At the end of a palletizing robot's forearm, this body holds the drive that turns the load. A rod keeps it level. x runs ahead of the pivot axis, y up, z across from the middle of the forearm's nose.

- Forearm's nose: 47 mm radius, 96 mm wide, swinging between this body's two sides. The pivot shaft is 42 mm thick in each side.
- Levelling rod's pin: at x = 274, y = 136; 30 mm thick, held from z = 52 to 87. It pulls or pushes with 4.6 kN.
- Reducer, axis upright at x = 175: seats from below at y = −123; spigot 105 x 21 mm, eight M6 screws on a 132 mm circle.
- Its motor: 80 mm square, 152 mm tall, spigot 70 mm, standing at y = −70 on the same axis; four M5 screws on a 90 mm circle.
- Also held here: the reducer's 6 mm locating pin, 66 mm behind its axis; the pivot shaft's head, by six M5 screws on a 61 mm circle at z = −88; the rod pin's head, by four M4 screws on a 46 mm circle at z = 52; a clamp for the 19 mm cable bundle. The tool's M12 air union and the reducer's M8 grease nipple sit in the cheek on the rod's side.
- Tool load 100 kg at x = 175; 412 N m peak about the upright axis.
- Each kilogram here costs the arm payload.
- 150 a year.

Mass at the arm's end is dearest, so the body is A356-T6. Sand casting on its side lets one core form the cradle, the bores and the room under the horn.

Two cheeks straddle the forearm's nose, with bosses 3 mm clear of it. They are panelled on the outside, where metal does little. The cradle between them is open above, so the motor drops in and its plugs stay within reach.

The floor is 53 mm deep because reducer and motor need that distance. The reducer's bore takes 33 mm of it and leaves a 20 mm web, which centres the motor. Both bores are cut from below in one set-up, so the input gear runs true.

The rod pulls on one side only, so one cheek alone grows a horn, 20 mm thick, with a boss 35 mm long for the pin. The bores in the two cheeks are cut from opposite sides; the shaft has to take their small offset.

CAD program (FreeCAD, mm):

```python
"""Wrist."""

import FreeCAD as App
import Part
from FreeCAD import Vector
from math import cos, hypot, radians, sin, sqrt, tan

FRONT_PIVOT = (274, 136)        # the levelling rod's pin, ahead of and above the pivot axis
J4_AHEAD = 175
LEAD_IN = 0.8
PITCH = {3: 0.5, 4: 0.7, 5: 0.8, 6: 1, 8: 1.25, 10: 1.5, 12: 1.75, 16: 2, 20: 2.5}
TAP_DRILL = {3: 2.5, 4: 3.3, 5: 4.2, 6: 5, 8: 6.8, 10: 8.5, 12: 10.2, 16: 14, 20: 17.5}
SHIM = 0.5
CLIP_WALL = 2.5
CLIP_EAR = 6.5
WRIST_D = 19


def polar(r, angle, about=(0, 0)):
    return about[0] + r * cos(radians(angle)), about[1] + r * sin(radians(angle))


def ring(d, count, start=0, about=(0, 0)):
    return [polar(d / 2, start + 360 * k / count, about) for k in range(count)]


def plane(origin, x_dir, z_dir):
    return App.Placement(origin, App.Rotation(x_dir, z_dir.cross(x_dir), z_dir, "ZXY"))


def up(z, x=0, y=0):
    return plane(Vector(x, y, z), Vector(1, 0, 0), Vector(0, 0, 1))


def down(z, x=0, y=0):
    return plane(Vector(x, y, z), Vector(1, 0, 0), Vector(0, 0, -1))


MOTOR_SPIGOT, MOTOR_CIRCLE = 70, 90
MOTOR_RING = 73                 # bore of the O-ring under the flange
REDUCER_SPIGOT = (105, 21)      # diameter, length toward the motor
REDUCER_SCREWS = ring(132, 8, 22.5)
REDUCER_DOWEL, REDUCER_DOWEL_AT = 6, (-66, 0)
O_RING_DEPTH = 2
O_RING_WIDTH = 3.4
NOSE_R = 47
CRANK_BEARING, CRANK_BEARING_Z = (190, 216, 13), 60.5   # two bearings on which the crank at the levelling rod's other end turns; they set how far out the pin's boss reaches
CRANK_TOP = CRANK_BEARING_Z + 2 * CRANK_BEARING[2] + SHIM
EYE_R = 30
FRONT_BOSS_Z = 52
CAP_SCREWS = ring(46, 4)
PIN_D = 30
WRIST_R, WRIST_BOTTOM, WRIST_RIM, WRIST_FLOOR, WRIST_WALL = 80, -123, -64, -70, 10
CHEEK_INNER, CHEEK_HEEL, CHEEK_TOE, CHEEK_PANEL, CHEEK_RIB = 62, 78, 208, 5, 14
WRIST_BOSS_Z, WRIST_BORE = (51, 88), 42
HORN_PLATE = [(208, -70), (298, 119), (250, 150), (100, -12), (100, -70)]
WRIST_CAP_SCREWS = ring(61, 6, 30)
WRIST_CLIP = plane(Vector(32, WRIST_FLOOR, -(WRIST_D / 2 + CLIP_WALL + CLIP_EAR)), Vector(0, 0, 1), Vector(0, 1, 0))


def turned(profile):
    """A solid of revolution about Z from (radius, z) corners."""
    points = [Vector(0, r, z) for r, z in profile]
    face = Part.Face(Part.makePolygon(points + points[:1]))
    return face.revolve(Vector(0, 0, 0), Vector(0, 0, 1), 360)


def drilled(place, spots, profile):
    tool = turned(profile)
    return [tool.transformed((place * App.Placement(Vector(x, y, 0), App.Rotation())).toMatrix()) for x, y in spots]


def tapped(place, spots, m, thread, depth=0):
    r, depth = TAP_DRILL[m] / 2, depth or thread + 3 * PITCH[m]
    profile = [(0, 0), (m / 2, 0), (m / 2, -thread)]
    if thread < depth:
        profile += [(r, -thread), (r, -depth)]
    return drilled(place, spots, profile + [(0, -depth - r / tan(radians(70)))])


def dowel_holes(place, spots, d):
    """They take half of a dowel that is two diameters long."""
    depth = d + 1
    return drilled(place, spots, [(0, 0), (d / 2, 0), (d / 2, -depth), (0, -depth - d / 2 / tan(radians(70)))])


def seat(place, d, depth):
    """A bore about the plane's Z, with a lead-in at its mouth."""
    tool = turned([(0, 0), (d / 2 + LEAD_IN, 0), (d / 2, -LEAD_IN), (d / 2, -depth), (0, -depth)])
    return tool.transformed(place.toMatrix())


def ring_groove(place):
    """For the O-ring under a motor's flange. It lies outside the spigot, which is centred over its whole length."""
    r0, r1 = MOTOR_RING / 2, MOTOR_RING / 2 + O_RING_WIDTH
    return turned([(r0, -O_RING_DEPTH), (r1, -O_RING_DEPTH), (r1, 0), (r0, 0)]).transformed(place.toMatrix())


def inset(corners, d):
    """The polygon with each side moved inward by d."""
    count = len(corners)
    area = sum(corners[k - 1][0] * corners[k][1] - corners[k][0] * corners[k - 1][1] for k in range(count))
    d = d if area > 0 else -d
    moved = []
    for k in range(count):
        a, b, c = [Vector(*corners[i % count]) for i in (k - 1, k, k + 1)]
        n0 = Vector(0, 0, 1).cross(b - a).normalize()
        n1 = Vector(0, 0, 1).cross(c - b).normalize()
        p = b + (n0 + n1) * (d / (1 + n0.dot(n1)))
        moved.append((p.x, p.y))
    return moved


def flat(points):
    return Part.Face(Part.makePolygon(points + points[:1]))


def slab(corners, z0, z1, lean):
    """A cast pad from z0 to z1: the outline at z0, drafted toward z1, with flat sides."""
    start = [Vector(x, y, z0) for x, y in corners]
    end = [Vector(x, y, z1) for x, y in inset(corners, abs(z1 - z0) * tan(radians(lean)))]
    sides = [flat([start[k - 1], start[k], end[k], end[k - 1]]) for k in range(len(corners))]
    return Part.Solid(Part.Shell([flat(start), flat(end)] + sides))


def round_edge(pad, z, r):
    return pad.makeFillet(r, [e for e in pad.Edges if abs(e.CenterOfMass.z - z) < 0.01])


def boss(r, z0, z1, lean=1):
    return turned([(0, z0), (r, z0), (r - abs(z1 - z0) * tan(radians(lean)), z1), (0, z1)])


def blend(casting, shape, r, boss_r, z0, z1, at=(0, 0)):
    """Adds a boss to a wall that lies between z0 and z1, with a fillet at its root."""
    casting = casting.fuse(shape).removeSplitter()
    low, high = min(z0, z1) - 0.01, max(z0, z1) + 0.01
    root = [e for e in casting.Edges
            if all(low < v.Z < high and abs(hypot(v.X - at[0], v.Y - at[1]) - boss_r) < 1 for v in e.Vertexes)]
    return casting.makeFillet(r, root)


def j4_face(y, way):
    return plane(Vector(J4_AHEAD, y, 0), Vector(1, 0, 0), Vector(0, way, 0))


WRIST_AIR = (84, -90)           # the tool's air outlet in the far cheek
J4_PORT = (J4_AHEAD, -96)       # grease goes in here and out through the tool flange
BOSS_DEPTH = WRIST_BOSS_Z[1] - WRIST_BOSS_Z[0]
REDUCER_DEPTH = REDUCER_SPIGOT[1] + 12
PANEL_Z = WRIST_R - CHEEK_PANEL
WRIST_SEATS = [
    seat(up(WRIST_BOSS_Z[1]), WRIST_BORE, BOSS_DEPTH),
    seat(down(-WRIST_BOSS_Z[1]), WRIST_BORE, BOSS_DEPTH),
    seat(up(CRANK_TOP, *FRONT_PIVOT), PIN_D, CRANK_TOP - FRONT_BOSS_Z),
    seat(j4_face(WRIST_BOTTOM, -1), REDUCER_SPIGOT[0], REDUCER_DEPTH),
    seat(j4_face(WRIST_FLOOR, 1), MOTOR_SPIGOT, WRIST_FLOOR - WRIST_BOTTOM - REDUCER_DEPTH)]
WRIST_HOLES = dict(
    shaft=tapped(down(-WRIST_BOSS_Z[1]), WRIST_CAP_SCREWS, 5, 14),
    air=tapped(up(PANEL_Z), [WRIST_AIR], 12, PANEL_Z - CHEEK_INNER, PANEL_Z - CHEEK_INNER),
    grease=tapped(up(PANEL_Z), [J4_PORT], 8, 11, 28),
    clip=tapped(WRIST_CLIP, [(0, 0)], 5, 8, 10),
    horn=tapped(down(FRONT_BOSS_Z, *FRONT_PIVOT), CAP_SCREWS, 4, 10),
    reducer=tapped(j4_face(WRIST_BOTTOM, -1), REDUCER_SCREWS, 6, 16),
    dowel=dowel_holes(j4_face(WRIST_BOTTOM, -1), [REDUCER_DOWEL_AT], REDUCER_DOWEL),
    motor=tapped(j4_face(WRIST_FLOOR, 1), ring(MOTOR_CIRCLE, 4, 45), 5, 12))


def cheek_corners():
    return [polar(NOSE_R - 2, 62), (CHEEK_TOE, WRIST_RIM), (J4_AHEAD + WRIST_R + 1, WRIST_RIM), (J4_AHEAD + WRIST_R + 1, WRIST_BOTTOM),
            (CHEEK_HEEL, WRIST_BOTTOM), polar(NOSE_R - 2, 232)]


def wrist_plan(r, y0, y1, rear, half):
    """An upright prism, round about J4 at the front and square at the rear."""
    front = J4_AHEAD + sqrt(r * r - half * half)
    a, b = Vector(rear, y0, -half), Vector(front, y0, -half)
    c, d = Vector(front, y0, half), Vector(rear, y0, half)
    wire = Part.Wire([
        Part.LineSegment(a, b).toShape(),
        Part.Arc(b, Vector(J4_AHEAD + r, y0, 0), c).toShape(),
        Part.LineSegment(c, d).toShape(),
        Part.LineSegment(d, a).toShape()])
    return Part.Face(wire).extrude(Vector(0, y1 - y0, 0))


PANEL_CORNER = 4
PANEL_OUTLINE = [cheek_corners()[0], (CHEEK_TOE + CHEEK_RIB, WRIST_RIM - 8), (CHEEK_TOE + CHEEK_RIB, WRIST_BOTTOM), *cheek_corners()[4:]]


def meet_circle(a, b, r):
    """Where the way from a to b enters a circle about the origin."""
    way = (b - a).normalize()
    foot = a - way * a.dot(way)
    return foot - way * sqrt(r * r - foot.dot(foot))


def panel_wire(r, z):
    """The panel's outline about the fixed centres of its corners, whose radius is r."""
    reach = NOSE_R + 7 + PANEL_CORNER
    q = [Vector(*p) for p in inset(PANEL_OUTLINE, CHEEK_RIB + PANEL_CORNER)]
    centres = [meet_circle(q[1], q[0], reach), q[1], q[2], q[3], meet_circle(q[3], q[4], reach)]
    normals = [centres[0] * -1] + [Vector(0, 0, 1).cross(b - a) for a, b in zip(centres, centres[1:])] + [centres[-1] * -1]
    normals = [Vector(n).normalize() for n in normals]
    height = Vector(0, 0, z)
    arcs = []
    for c, n0, n1 in zip(centres, normals, normals[1:]):
        arcs.append([c + n * r + height for n in (n0, (n0 + n1).normalize(), n1)])
    edges = []
    for k, arc in enumerate(arcs):
        edges.append(Part.Arc(*arc).toShape())
        if k < len(arcs) - 1:
            edges.append(Part.LineSegment(arc[2], arcs[k + 1][0]).toShape())
    middle = (centres[0] + centres[-1]).normalize() * (reach - r) + height
    edges.append(Part.Arc(arcs[-1][2], middle, arcs[0][0]).toShape())
    return Part.Wire(edges)


def panel(side):
    z0, z1 = side * (WRIST_R + 1), side * PANEL_Z
    end_r = PANEL_CORNER - abs(z1 - z0) * tan(radians(5))
    pad = Part.makeLoft([panel_wire(PANEL_CORNER, z0), panel_wire(end_r, z1)], True, True)
    return round_edge(pad, z1, 2)


def horn():
    # the plate stops at the upper side of the cheek's panel
    (ax, ay), (bx, by) = inset(PANEL_OUTLINE, CHEEK_RIB)[:2]
    slope = (by - ay) / (bx - ax)
    x, y = HORN_PLATE[-1]
    corners = HORN_PLATE[:-1] + [(x, ay + slope * (x - ax)), (ax + (y - ay) / slope, y)]
    z0, z1 = CHEEK_INNER - 4, WRIST_R - 2
    eye = boss(EYE_R + 0.5, FRONT_BOSS_Z, CRANK_TOP).translated(Vector(*FRONT_PIVOT))
    return blend(slab(corners, z0, z1, 2), eye, 2, EYE_R + 0.5, z0, z1, FRONT_PIVOT)


def wrist_skin():
    corners = [(x, y - 3 * (y == WRIST_BOTTOM)) for x, y in cheek_corners()]
    skin = slab(corners, 0, -WRIST_R, 1).fuse(slab(corners, 0, WRIST_R, 1))
    skin = skin.common(wrist_plan(WRIST_R, WRIST_BOTTOM, NOSE_R, -NOSE_R, WRIST_R))
    # the cradle between the cheeks, open at the rear for the forearm's nose
    cradle = wrist_plan(WRIST_R - WRIST_WALL, WRIST_FLOOR, NOSE_R + 1, -NOSE_R - 1, CHEEK_INNER)
    hollow = [(J4_AHEAD - WRIST_R + 10, WRIST_FLOOR), (J4_AHEAD - WRIST_R + 10, WRIST_BOTTOM + 14), (CHEEK_HEEL + 6, WRIST_BOTTOM + 14),
              (CHEEK_HEEL - 40, WRIST_FLOOR)]
    hollow = flat([Vector(x, y, -CHEEK_INNER) for x, y in hollow]).extrude(Vector(0, 0, 2 * CHEEK_INNER))
    skin = skin.cut(cradle.fuse(hollow).removeSplitter())
    for side in (-1, 1):
        skin = skin.cut(panel(side))
        pivot = round_edge(boss(NOSE_R + 1, side * WRIST_BOSS_Z[0], side * WRIST_BOSS_Z[1]), side * WRIST_BOSS_Z[1], 2)
        skin = blend(skin, pivot, 2, NOSE_R + 1, side * CHEEK_INNER, side * WRIST_R)
    return skin.fuse(horn())


wrist = wrist_skin()
for tool in WRIST_SEATS:
    wrist = wrist.cut(tool)
wrist = wrist.cut(ring_groove(j4_face(WRIST_FLOOR, 1)))
for tools in WRIST_HOLES.values():
    for tool in tools:
        wrist = wrist.cut(tool)

result = wrist
Part.show(result)
```
